A picking robot's frame is made of 45 mm square slotted profiles, and diagonal braces stiffen its corners. We need the piece that ties a brace's end to the rail or post it meets at 45°, with the side faces of both flush. Measure from the brace's sharp tip on the rail's edge. The rail's slot runs 22.5 mm in from that edge, and the brace's slot runs 22.5 mm in from its long edge, on the side toward the frame's corner. Both slots take M8 nuts anywhere along their length. The brace pushes and pulls with about 200 N, 70 times a minute, in a dusty, damp hall. The piece may not reach past the rail's far edge or the brace's long edge, where other parts pass. 320 a year, half of them fitted the other way over, since the two ends of a brace are mirror images.

The joint has to stay stiff under a small load that keeps reversing, so I want a flat plate with two screws in each profile. One screw a side would let the brace pivot.

It is 4 mm S235, laser-cut, since the outline then needs no tooling. The two holes on each slot line are 45 mm apart. An M8 at 15 N m clamps with 15 / (0.2 × 0.008) = 9.4 kN, so each holds about 0.9 kN by friction at 0.1, with grease in the joint. The brace's middle line passes 47 mm from the middle of the rail's two screws, so besides half of the 200 N each of them takes 200 × 47 / 45 = 209 N from the lever: at most 309 N, which holds.

The outline stops at the rail's far edge and the brace's long edge, and bridges the sharp corner between the two profiles. It starts 33 mm from the tip and ends 118 mm along the rail, which leaves 20 mm from the rail holes' centres to the ends. Corners are rounded to 3 mm for the fitters' hands. Powder coat keeps rust off; the bearing face and the screw seats stay bare, so that no paint creeps under the clamped joint, and are greased against the damp when the plate is fitted. The plate isn't symmetrical, so 160 a year are masked to bear on one face and 160 on the other.

The model, in CadQuery:

```python
"""Gusset."""

import math
import cadquery as cq

CLEAR = {3: 3.4, 4: 4.5, 5: 5.5, 8: 9, 12: 13}
P = 45
HALF = P / 2
SHEET, SHEET_R = 4, 3  # the plate's thickness, and the radius of its corners
GUSSET_NEAR, GUSSET_FAR = 33, 118  # from the brace's tip
GUSSET_RAIL_HOLES, GUSSET_BRACE_HOLES = (53, 98), (58, 103)


def polar(radius, angle):
    return radius * math.cos(math.radians(angle)), radius * math.sin(math.radians(angle))


def turn(points, angle, centre=(0, 0)):
    cos, sin = polar(1, angle)
    return [(centre[0] + x * cos - y * sin, centre[1] + x * sin + y * cos) for x, y in points]


GUSSET_HOLES = [(x, HALF) for x in GUSSET_RAIL_HOLES] + turn([(x, HALF) for x in GUSSET_BRACE_HOLES], -45)

across = P * math.sqrt(2)
gusset = (
    cq.Workplane("XY")
    .polyline([
        (GUSSET_NEAR, P),
        (GUSSET_NEAR, -GUSSET_NEAR),
        (GUSSET_FAR - across / 2, across / 2 - GUSSET_FAR),
        (GUSSET_FAR, across - GUSSET_FAR),
        (GUSSET_FAR, P),
    ])
    .close()
    .extrude(SHEET)
    .edges("|Z")
    .fillet(SHEET_R)
    .faces(">Z")
    .workplane(origin=(0, 0, 0))
    .pushPoints(GUSSET_HOLES)
    .hole(CLEAR[8])
)

result = gusset
```
